An arched vane rocks in the water chamber of a pool cleaner, 2.1 to 2.4 mm from a flat side wall, with 0.7 mm of end play either way. A curved strip in a slot in the vane's edge has to close that gap and give way when sand gets in. The slot follows an arc of 27.7 mm radius over 109 degrees at its bottom and 111 at its mouth; it is 26.75 mm deep and narrows from 3.2 mm at the mouth to 2.4 mm at the bottom. Suction of up to 22 kPa draws the strip outward, the vane beats 500 times a minute in chlorinated water, and 60,000 strips are needed a year.

The gap varies from 1.4 to 3.1 mm, so a fixed lip would either leak or jam. A loose strip needs no spring: suction draws it against the wall, and grit pushes it back. At 26.5 mm it sinks wholly into the slot, and at the widest gap it still has more than 23 mm inside.

Acetal slides well on a wet wall and keeps its size. The strip is 1.8 mm thick, against 2.4 mm at the slot's narrow end, so sand can wash past. A bar 2 mm wide stands 0.4 mm proud of the outer face, so the strip slides on a narrow line there and not on its whole face.

It spans 108 degrees. Moulded toward its crown, its curved faces therefore slope to the draw, and it needs no slide.

The model, in CadQuery:

```python
"""Long seal."""

import math
import cadquery as cq

ARCH_R = 31
ARCH_SKIN = 1.7
SLOT_W = 3.2
SEAL_T, SEAL_W, SEAL_BAR = 1.8, 26.5, 0.4
LONG_SEAL = (2, 110)


def around(radius, degrees):
    return (radius * math.cos(math.radians(degrees)), radius * math.sin(math.radians(degrees)))


SEAL_R = ARCH_R - ARCH_SKIN - SLOT_W / 2


def band(radius, width, span, z):
    """A strip round the arch; span counts from one leg over the crown to the other."""
    outer, inner = radius + width / 2, radius - width / 2
    start, end = -span[0], -span[1]
    middle = (start + end) / 2
    return (
        cq.Workplane("XY", origin=(0, 0, z))
        .moveTo(*around(outer, start))
        .threePointArc(around(outer, middle), around(outer, end))
        .lineTo(*around(inner, end))
        .threePointArc(around(inner, middle), around(inner, start))
        .close()
    )


span = LONG_SEAL

half = (span[1] - span[0]) / 2
strip = band(SEAL_R - SEAL_BAR / 2, SEAL_T, (90 - half, 90 + half), 0).extrude(SEAL_W)
bar = band(SEAL_R + SEAL_T / 2 - SEAL_BAR / 2, 2 * SEAL_BAR, (90 - half, 90 + half), SEAL_W / 3).extrude(2)
reach = around(SEAL_R, 96 - half)[0]
bar = bar.intersect(cq.Workplane("XY").box(2 * reach, 4 * SEAL_R, SEAL_W, centered=(True, True, False)))

result = strip.union(bar)
```
